A robot arm stands on a concrete floor on four of these, one under each corner of its base. We need 6,000 a year, all alike.

Measure from the base's centre along the diagonal. Two M24 bolts come down through the base at 462 mm, 64 mm to either side, and reach 24 mm below its underside; they must hold in your part and not touch the floor. At two of the corners a 20 mm locating pin at 474 mm must stand fast in it and enter the base. The base's rounded corner ends at 508 mm.

Your part is held by M20 resin anchors with 37 mm washers, to be tightened with the robot in place. The worst loads at a corner are 30 kN upward in an emergency stop and 41 kN sideways in a crash. The floor gets wet.

The bolts need thread, the anchors need room outside the base, and the upward pull bends whatever lies between them.

A flat plate does all three. S235, 25 mm thick, gives the M24 threads a full diameter of length and keeps the bolt ends 1 mm off the floor. Three 22 mm anchor holes stand at 530 mm, 120 to either side, and at 556 mm in the middle, so the washers clear the base. In a crash each anchor takes 41 / 3 = 14 kN sideways.

The pull acts 68 mm inside the first two anchors: 30,000 × 68 = 2.0 million Nmm on a section 330 mm wide less two holes, or 68 MPa.

Plasma cuts the outline, with corners cut back and rounded to 15 mm. Threads and holes are then drilled in a jig, and the pin hole is reamed to 19.98 mm for a press fit. Every plate has the pin hole, so any plate fits any corner. Powder coat keeps off rust.

CAD program (build123d, mm):

```python
"""Floor plate."""

from dataclasses import dataclass
from build123d import *

Z = Vector(0, 0, 1)
CUT = Mode.SUBTRACT
COARSE = {3: 0.5, 4: 0.7, 5: 0.8, 6: 1, 8: 1.25, 10: 1.5, 12: 1.75, 16: 2, 20: 2.5, 24: 3}


@dataclass
class Holes:
    """Like holes that start at spots on a face which looks toward out. A blind thread is drilled three pitches deeper."""

    spots: list
    out: Vector
    d: float
    depth: float
    tap: bool = False
    through: bool = False
    fine: float = 0

    @property
    def pitch(self):
        return self.fine or COARSE[self.d]

    def places(self, lift=0):
        return [facing(Vector(s) + self.out * lift, self.out) for s in self.spots]

    def threads(self):
        return [{"male": False, "d": self.d, "pitch": self.pitch, "from": Vector(s), "to": Vector(s) - self.out * self.depth} for s in self.spots]


def facing(at, out, x_dir=None):
    return Plane(at, x_dir=x_dir, z_dir=out).location


TIGHT = 0.02
PLATE = 25
PLATE_OUTLINE = [(400, -115, 15), (450, -165, 15), (545, -165, 15), (595, -100, 15), (595, 100, 15), (545, 165, 15), (450, 165, 15), (400, 115, 15)]
BOLT_OUT, BOLT_ASIDE, PIN_OUT = 462, 64, 474
ANCHOR_HOLES = Holes([(530, -120, PLATE), (556, 0, PLATE), (530, 120, PLATE)], Z, 22, PLATE, through=True)
PLATE_THREADS = Holes([(BOLT_OUT, s * BOLT_ASIDE, PLATE) for s in (-1, 1)], Z, 24, PLATE, tap=True, through=True)
PLATE_PIN = Holes([(PIN_OUT, 0, PLATE)], Z, 20 - TIGHT, PLATE, through=True)


def outline(corners, plane=Plane.XY):
    """A face through corners (u, v, radius); a single corner is a circle."""
    with BuildSketch() as sketch:
        if len(corners) == 1:
            with Locations(corners[0][:2]):
                Circle(corners[0][2])
        else:
            Polygon(*[c[:2] for c in corners], align=None)
            for u, v, *radius in corners:
                if radius and radius[0]:
                    fillet(sketch.vertices().sort_by_distance((u, v, 0))[0], radius[0])
    face = sketch.face()
    return plane * (face if face.normal_at().Z > 0 else -face)


def block(corners, plane, amount, taper=0.0, mode=Mode.ADD):
    face = outline(corners, plane)
    return extrude(face if amount > 0 else -face, abs(amount), taper=taper, mode=mode)


def turned(profile, axis=Z, at=(0, 0, 0), mode=Mode.ADD):
    """Revolves corners (radius, place along the axis, and a corner radius if any)."""
    across = Plane(at, z_dir=axis).x_dir
    return revolve(outline(profile, Plane(at, across, across.cross(axis))), Axis(at, axis), mode=mode)


def drill(*sets):
    tools = []
    for holes in sets:
        r, deep, clear = holes.d / 2, holes.depth, 2
        if holes.through:
            profile = [(r, -deep - clear), (0, -deep - clear)]
        elif holes.tap:
            core, drilled = r - holes.pitch / 2, deep + 3 * holes.pitch
            profile = [(r, -deep), (core, -deep), (core, -drilled), (0, -drilled - 0.6 * core)]
        else:
            profile = [(r, -deep), (0, -deep - 0.6 * r)]
        tool = turned([(0, 0), (r, 0), *profile], mode=Mode.PRIVATE)
        tools += [place * tool for place in holes.places()]
    add(tools, mode=CUT)


with BuildPart() as plate:
    block(PLATE_OUTLINE, Plane.XY, PLATE)
    drill(ANCHOR_HOLES, PLATE_THREADS, PLATE_PIN)

result = plate.part
```
